A servo turns this crank, which pulls two links and so closes both jaws of a small robot claw. Heights are from the end of the servo's spline.

- Spline: 25 teeth, 5.9 mm over the tips and 5.3 at the roots, 3 mm long. An M3 screw runs down its centre.
- Two link pivots, opposite each other, 16.5 mm from the axis. The links run on a flat face at +1.3 mm.
- Each pivot is a rivet with a 3 mm shank. Its formed tail, 4.2 mm across and 0.4 thick, lies under the crank.
- The servo's top reaches −3.2 mm under the sweep.
- 1.5 N m at stall; up to 90 N in each link, gripping work of up to 45 mm.
- Dry indoor use, 2,000 a year.

The spline settles the material. With about 2.5 mm engaged past the mouth's chamfer and teeth 0.3 mm high, 1.5 N m presses on them with about 28 MPa, which glass-filled PA6 can carry. Moulding forms the 25 grooves at no extra work.

The arms are 3.5 mm thick. From the links' face down to the servo there is 4.5 mm, so 1 mm remains for the 0.4 mm rivet tails. The hub alone goes deeper, to 4.2 mm, for more spline.

In plan the arms taper from 13 mm at the hub to 8 mm round the pivots. At the hub's edge they bend in plan with about 7 MPa. The links, 2 mm thick, also pull about 2.9 mm above the arms' mid-height: of the 90 N up to 78 N acts along the arm, and adds about 12 MPa there. The sum, about 19 MPa, is still low for glass-filled PA6. Each eye keeps 2.45 mm of wall beside its 3.1 mm hole. A chamfer at the spline's mouth helps it onto the shaft. Two 1.5 mm holes lie 8 mm from the axis.

The part in FreeCAD (millimetres):

```python
"""Crank. z = 0 is the face that the links run on, 1.3 mm above the end of the servo's spline; the servo lies toward -z."""

import math
import FreeCAD as App
import Part
from FreeCAD import Vector

DRAFT, LEAD_IN = 0.6, 0.3
U_SHEET = 2
U_WIDTH = 56
M3_HOLE = 3.2
CASE_H = 40
EDGE = 0.15
SPLINE_D, SPLINE_ROOT, SPLINE_TEETH, SPLINE_PLAY = 5.9, 5.3, 25, 0.04  # 25T servo spline
SPLINE_TOP = 44.7
DISC_HUB = 9.4
HORN_TOP = CASE_H + (U_WIDTH - 2 * U_SHEET - CASE_H) / 2
DISC_T = 4.2
CRANK_R = 16.5
CRANK_HUB, CRANK_END, ARM_T, CRANK_HOLES, CRANK_HOLE_D = 13, 8, 3.5, 8, 1.5
RIVET_SHANK = 3


def spline(z, play=0.0):
    tooth = [(SPLINE_ROOT, -0.38), (SPLINE_D, -0.12), (SPLINE_D, 0.12), (SPLINE_ROOT, 0.38)]  # diameter, and part of a pitch
    points = []
    for k in range(SPLINE_TEETH):
        for size, part in tooth:
            angle = (k + part) * 2 * math.pi / SPLINE_TEETH
            r = (size + play) / 2
            points.append(Vector(r * math.cos(angle), r * math.sin(angle), z))
    return Part.Face(Part.makePolygon(points + points[:1]))


def outline(z, inset=0.0):
    """The arm's outline at that height: the hub and both ends, joined by tangents."""
    hub, end = CRANK_HUB / 2 - inset, CRANK_END / 2 - inset
    lean = math.asin((hub - end) / CRANK_R)
    hx, hy = hub * math.sin(lean), hub * math.cos(lean)
    ex, ey = CRANK_R + end * math.sin(lean), end * math.cos(lean)

    def line(a, b):
        return Part.LineSegment(Vector(*a, z), Vector(*b, z)).toShape()

    def arc(a, b, c):
        return Part.Arc(Vector(*a, z), Vector(*b, z), Vector(*c, z)).toShape()

    return Part.Wire([
        arc((ex, -ey), (CRANK_R + end, 0), (ex, ey)),
        line((ex, ey), (hx, hy)),
        arc((hx, hy), (0, hub), (-hx, hy)),
        line((-hx, hy), (-ex, ey)),
        arc((-ex, ey), (-CRANK_R - end, 0), (-ex, -ey)),
        line((-ex, -ey), (-hx, -hy)),
        arc((-hx, -hy), (0, -hub), (hx, -hy)),
        line((hx, -hy), (ex, -ey)),
    ])


arm = Part.makeLoft([outline(0), outline(-ARM_T, ARM_T * math.tan(math.radians(DRAFT)))], True, True)
boss = Part.makeCylinder(DISC_HUB / 2, DISC_T - ARM_T, Vector(0, 0, -DISC_T))
crank = arm.fuse(boss).removeSplitter()

for d, x in (
    (M3_HOLE, 0),
    (RIVET_SHANK + 0.1, -CRANK_R),
    (RIVET_SHANK + 0.1, CRANK_R),
    (CRANK_HOLE_D, -CRANK_HOLES),
    (CRANK_HOLE_D, CRANK_HOLES),
):
    crank = crank.cut(Part.makeCylinder(d / 2, DISC_T, Vector(x, 0, -DISC_T)))

mouth = (SPLINE_ROOT - EDGE) / 2
crank = crank.cut(Part.makeCone(mouth + 2 * LEAD_IN, mouth, 2 * LEAD_IN, Vector(0, 0, -DISC_T)))
crank = crank.cut(spline(SPLINE_TOP - HORN_TOP, SPLINE_PLAY).extrude(Vector(0, 0, -DISC_T)))

result = crank.removeSplitter()
Part.show(result)
```
